This piece carries a front caster at the end of a robot's suspension rocker. Take the drive wheel's axle as zero, x forward and z up; the floor is at z = -100.

The rocker's main plate is 15 mm thick and ends at x = 360, where its edge runs from z = -10 to 91. That edge has a pocket 15.2 deep and 30.4 high, centred at z = 40. Edge and pocket are bevelled from both faces for a full-depth weld. The caster's steel seat, 135 long, 110 wide and 12 thick, is centred at x = 510 with its top at z = 72.

The caster pushes up with 5 kN at worst. Its wheel touches the floor 50 mm from the swivel axis, in any direction. From x = 520 forward a chassis beam passes overhead, so stay under z = 125 there. Two per robot, 120 a year. Dry indoor floors, with knocks from joints in the concrete.

I continue the rocker in the same 15 mm plate, so the faces line up and the weld joins equal sections. S355 welds well and matches the main plate. All weld preparation is on the main plate, so this one is a plain laser-cut blank, zinc plated after welding.

A tenon, 15 x 30 mm, enters the pocket with 0.2 mm play and sets the height. From there the shape climbs to a flat foot at z = 72 for the caster's seat.

The weakest place is the top of the slope behind that seat, where the plate is 61 mm across, measured square to the slope of 44°. With the wheel trailing forward, 5 kN x 157 mm / (15 x 61² / 6) = 84 MPa, and the pull along the slope adds 4 MPa. With the wheel turned sideways, 5 kN x 107 mm gives 58 MPa in the same way. The wheel's 250 N m then partly twist the slope, to about 46 MPa in shear, and partly bend it flatwise: 250 N m x sin 44° / (61 x 15² / 6) = 76 MPa. At the plate's edge that adds up to about 138 MPa, against a yield strength of 355 MPa. Inner and outer corners there have a 20 mm radius. Toward the tip the top edge slopes down from z = 132 to 92, which clears the beam.

The model, in CadQuery:

```python
"""Rocker nose, drawn flat about the drive wheel's axle: X is forward, Y is up (the brief's z), and Z runs through the plate's thickness from its middle."""

import cadquery as cq

PLATE_Z = 160
FRONT_CASTER_X = 510
CASTER_PLATE = (135, 110)
WHEEL_D = 200
ARM_T = 15
ARM_H = 100
NOSE_H = 60
CASTER_SEAT_T = 12
NOSE_JOINT = (360, 40)
NOSE_TENON = 15
AXLE_Z = WHEEL_D / 2
PIVOT_X = 270


def nose_side():
    """What lies beyond the rocker's joint, with the tenon that locates it."""
    x, y = NOSE_JOINT
    tenon = (
        cq.Workplane("XY")
        .box(NOSE_TENON, 2 * NOSE_TENON, ARM_T)
        .translate((x - NOSE_TENON / 2, y, 0))
    )
    return (
        cq.Workplane("XY")
        .box(2 * FRONT_CASTER_X - x, 3 * ARM_H, ARM_T, centered=(False, False, True))
        .translate((x, -ARM_H, 0))
        .union(tenon)
    )


def make_rocker_nose():
    half, nose = ARM_H / 2, PLATE_Z + CASTER_SEAT_T - AXLE_Z
    heel, tip = FRONT_CASTER_X - CASTER_PLATE[0] / 2 - 12, FRONT_CASTER_X + CASTER_PLATE[0] / 2 - 10
    return (
        cq.Workplane("XY")
        .polyline([
            (PIVOT_X + 55, -half), (heel, nose), (tip, nose), (tip, nose + 20),
            (heel + 45, nose + NOSE_H), (heel - 20, nose + NOSE_H), (PIVOT_X + 40, half),
        ])
        .close()
        .extrude(ARM_T / 2, both=True)
        .edges("|Z")
        .filter(lambda e: NOSE_JOINT[0] < e.Center().x < tip - 1)
        .fillet(20)
        .intersect(nose_side())
    )


result = make_rocker_nose()
```
